Nylon links of a small robot's track need a hinge pin that assemblers can push in quickly and users can drive out again. From the outer face of the link, the hinge is 42.5 mm long. It passes through five knuckles with 1.2 mm holes and, between them, four fingers of the next link with 1.3 mm holes.

The outermost knuckle is 3 mm long, and it is the only place where the pin may grip, as all the fingers must swing freely. Beside the hole the link stands 1.5 mm proud, and nothing may reach beyond that. A jammed track pulls 37 N across the hinge. With 102 hinges a robot, 204,000 pins are needed a year, for dry rooms with carpet dust.

At 204,000 a year the pin is headed from C10C wire, which upsets well. The wire has the size of the thickest plain length, 1.3 mm, and one blow reduces the rest to a 1.1 mm shank, which slides through every hole.

The 1.3 mm neck under the head is 2.4 mm long, so it stays within the outer 3 mm knuckle. It is knurled and bites into the 1.2 mm hole. The pin therefore goes in loosely until the last few millimetres.

A head 2 mm across and 0.5 mm high stops it and stays below the link's 1.5 mm edge. The tip tapers to 0.5 mm over the last 1 mm, to find each of the nine holes, and ends flush at 42.5 mm, where a punch can drive it out. Eight shear planes share the pull: 37 / (8 × 0.95) = 4.9 MPa. The pin is blackened.

CAD program (CadQuery, mm):

```python
"""Track pin. The head stands on z = 0 and the shank points down."""

import cadquery as cq

PIN_D, PIN_L, PIN_HEAD_D, PIN_HEAD_H, PIN_EDGE = 1.1, 42.5, 2, 0.5, 0.15
PIN_NECK_D, PIN_NECK_L, PIN_NECK_CONE = 1.3, 2.4, 0.3  # knurled; only this bites, in the outer knuckle
PIN_POINT_D, PIN_POINT_L = 0.5, 1  # finds each hole


def pin_profile():
    """Radius and z, from the point to the head."""
    shank, neck, head = PIN_D / 2, PIN_NECK_D / 2, PIN_HEAD_D / 2
    return [(0, -PIN_L), (PIN_POINT_D / 2, -PIN_L), (shank, PIN_POINT_L - PIN_L), (shank, -PIN_NECK_L - PIN_NECK_CONE), (neck, -PIN_NECK_L), (neck, 0),
            (head, 0), (head, PIN_HEAD_H - PIN_EDGE), (head - PIN_EDGE, PIN_HEAD_H), (0, PIN_HEAD_H)]


pin = cq.Workplane("XZ").polyline(pin_profile()).close().revolve(360, (0, 0, 0), (0, 1, 0))

result = pin
```
